A toothed pulley is wanted for the hip motor of an exoskeleton. It drives an equal pulley 200 mm away through an HTD 560-5M-9 belt. That pulley has a flange at the belt's outer edge only.

Take z outward from the motor's mounting face. The shaft is 10 mm in diameter from a shoulder at z 2 to its end at z 11.8. It has a 3 × 3 × 8 key centred at z 6.8, and an M4 end screw with a 12 × 1 mm washer, which must clamp the pulley at z 12. The belt runs centred on z 9.75.

Peak torque is 4 Nm, in both directions. The case leaves a space 57 mm across from z 2 to z 16, closed against dust. The pulley must come off for service without a press. We need 40 a year.

Belt length and centre distance settle the tooth count: (560 − 2 × 200) / 5 = 32 teeth, 49.8 mm over the tips.

I turn the pulley from 7075-T6, mill teeth, recess and bore in one set-up so that they run true to each other, and broach the keyway last. Hard anodising protects the teeth from the belt's wear. Bore and keyway are masked for it: a coat 0.05 mm thick grows by half of that on each wall, which would narrow the bore by 0.05 mm, and the pulley would no longer slide off its shaft.

The toothed rim is 9.5 mm wide for the 9 mm belt. It has one 55 mm flange, on the motor's side. The other pulley holds the belt's outer edge, so a second flange isn't needed, and the teeth can be cut from the open face.

A 17.5 mm hub reaches back to the shaft's shoulder at z 2. On the outside, a recess 38 mm wide and 2.5 mm deep brings the clamping face to z 12 and keeps the screw's head inside the case.

At 4 Nm the key sees 800 N at 5 mm radius. Over 5 mm of straight flank, 1.2 mm high, that is 133 MPa, which 7075 bears.

The model, in FreeCAD:

```python
"""Motor pulley."""

import math
import FreeCAD as App
import Part
from FreeCAD import Vector

UP = Vector(0, 0, 1)
BREAK = 0.3
HIP_MOTOR_CASE_T = 11
KEY = (3, 3, 8)
SHAFT_HOLE = 17.5
GENERATOR_BORE = 10
COG_PITCH = 5
COGS = 32
COG_GROOVE = (3.3, 2.2)
COG_TIP_R = 0.4
PULLEY_D = round(COGS * COG_PITCH / math.pi - 1.14, 1)
PULLEY_Z = (5, 14.5)
PULLEY_FLANGE = (55, 0.8)
PULLEY_RECESS = (38, 7)
HUB_Z = 2
HUB_KEYWAY = GENERATOR_BORE / 2 + 1.4


def cylinder(d, z0, z1):
    return Part.makeCylinder(d / 2, z1 - z0, Vector(0, 0, z0))


def is_rim(edge, d, z):
    """Whether the edge is the circle of diameter d at height z."""
    return (isinstance(edge.Curve, Part.Circle)
            and abs(edge.Curve.Radius - d / 2) < 1e-4
            and abs(edge.Curve.Center.z - z) < 1e-4)


def cog_grooves(z):
    """The cutters of a pulley's teeth, from z upward."""
    (width, depth), tip = COG_GROOVE, PULLEY_D / 2
    half, bottom = width / 2, tip - depth
    arc = Part.Arc(Vector(-half, bottom + half, z), Vector(0, bottom, z), Vector(half, bottom + half, z))
    sides = Part.makePolygon([
        Vector(half, bottom + half, z),
        Vector(half, tip - COG_TIP_R, z),
        Vector(half + 2 * COG_TIP_R, tip + COG_TIP_R, z),
        Vector(-half - 2 * COG_TIP_R, tip + COG_TIP_R, z),
        Vector(-half, tip - COG_TIP_R, z),
        Vector(-half, bottom + half, z),
    ])
    groove = Part.Face(Part.Wire([arc.toShape()] + sides.Edges)).extrude(UP * (PULLEY_Z[1] - PULLEY_Z[0]))
    return [groove.rotated(Vector(0, 0, 0), UP, 360 * k / COGS) for k in range(COGS)]


def motor_pulley_blank():
    flange_z = PULLEY_Z[0] - PULLEY_FLANGE[1]
    blank = cylinder(PULLEY_D, *PULLEY_Z).multiFuse([
        cylinder(PULLEY_FLANGE[0], flange_z, PULLEY_Z[0]),
        cylinder(SHAFT_HOLE, HUB_Z, flange_z),
    ]).removeSplitter()
    rims = [(PULLEY_D, PULLEY_Z[1]), (PULLEY_FLANGE[0], PULLEY_Z[0]), (SHAFT_HOLE, HUB_Z)]
    blank = blank.makeChamfer(BREAK, [e for e in blank.Edges if any(is_rim(e, d, z) for d, z in rims)])
    blank = blank.cut(cog_grooves(PULLEY_Z[0]))
    blank = blank.cut(cylinder(PULLEY_RECESS[0], HIP_MOTOR_CASE_T + 1, PULLEY_Z[1]))
    return blank.cut(cylinder(GENERATOR_BORE, 0, PULLEY_Z[1]))


keyway = Part.makeBox(HUB_KEYWAY, KEY[0], PULLEY_Z[1], Vector(0, -KEY[0] / 2, 0))

result = motor_pulley_blank().cut(keyway).removeSplitter()
Part.show(result)
```
